A putting machine stands on a low deck that players step on to, and one straight side of it needs an edging, 617 mm long on the outside. The deck panel is 25 mm thick, its underside is 5 mm above the floor, and its edge runs parallel to the outline, 44 mm inside it. The last row of 40 mm feet under the panel is centred 218 mm in from the outline. At one end the next edging meets this one at a right angle, at the other at 174°. Turf 10 mm thick lies on the panel from 46 mm inside the outline. A player of 1,200 N may step on the edge; the deck stays indoors and is seen from all sides. Fifty are needed a year.

The edging has to finish the deck and also carry its rim: between the last feet and the panel's edge, 154 mm of plywood would otherwise hang on a glue line. So the piece stands on the floor and has a lip, 5 mm high and 12 mm wide, that reaches under the panel and fills the gap there.

Oak takes shoes and knocks, and can be sawn and routed without tooling. The section is 44 mm wide and 30 mm high, flush with the panel's top, so the turf lies clear of it. The rebate above the lip gives the glue two faces, one under the panel and one against its edge.

The ends are mitred to half of each corner, 45° at the square one and 3° at the shallow one, so no end grain shows. The outer top edge is rounded to 3 mm for shoes and hands.

The part in OpenSCAD (millimetres):

```openscad
// Far side trim.

$fn = 96;
eps = 0.01;

DECK_FRONT = -965;
DECK_KNEE = -192;
DECK_REAR = 425;
DECK_NARROW = 427;
DECK_WIDE = 508;
DECK_TOP = 30;
DECK_THICK = 25;
TRIM_WIDE = 44;
TRIM_LIP = 12;
TRIM_ROUND = 3;
FOOT_HIGH = DECK_TOP - DECK_THICK;

trim_long = DECK_REAR - DECK_KNEE;
flare = atan2(DECK_WIDE - DECK_NARROW, DECK_KNEE - DECK_FRONT);

// The mitred ends of the trim, at a distance inset from the deck's edge.
function rear_end(inset) = [inset, inset];
function knee_end(inset) = [trim_long - inset * tan(flare / 2), inset];

// Across the trim: x inwards from the deck's edge, y up.
module trim_profile() {
    hull() {
        square([TRIM_WIDE, DECK_TOP - TRIM_ROUND]);
        translate([TRIM_ROUND, 0])
            square([TRIM_WIDE - TRIM_ROUND, DECK_TOP]);
        translate([TRIM_ROUND, DECK_TOP - TRIM_ROUND])
            circle(TRIM_ROUND);
    }
    square([TRIM_WIDE + TRIM_LIP, FOOT_HIGH]);
}

module trim_outline(wide) {
    polygon([
        rear_end(-eps),
        knee_end(-eps),
        knee_end(wide + eps),
        rear_end(wide + eps)
    ]);
}

intersection() {
    translate([-1, 0, 0])
        rotate([90, 0, 90])
            linear_extrude(trim_long + 2)
                trim_profile();
    translate([0, 0, -1])
        linear_extrude(DECK_TOP + 2)
            trim_outline(TRIM_WIDE + TRIM_LIP);
}
```
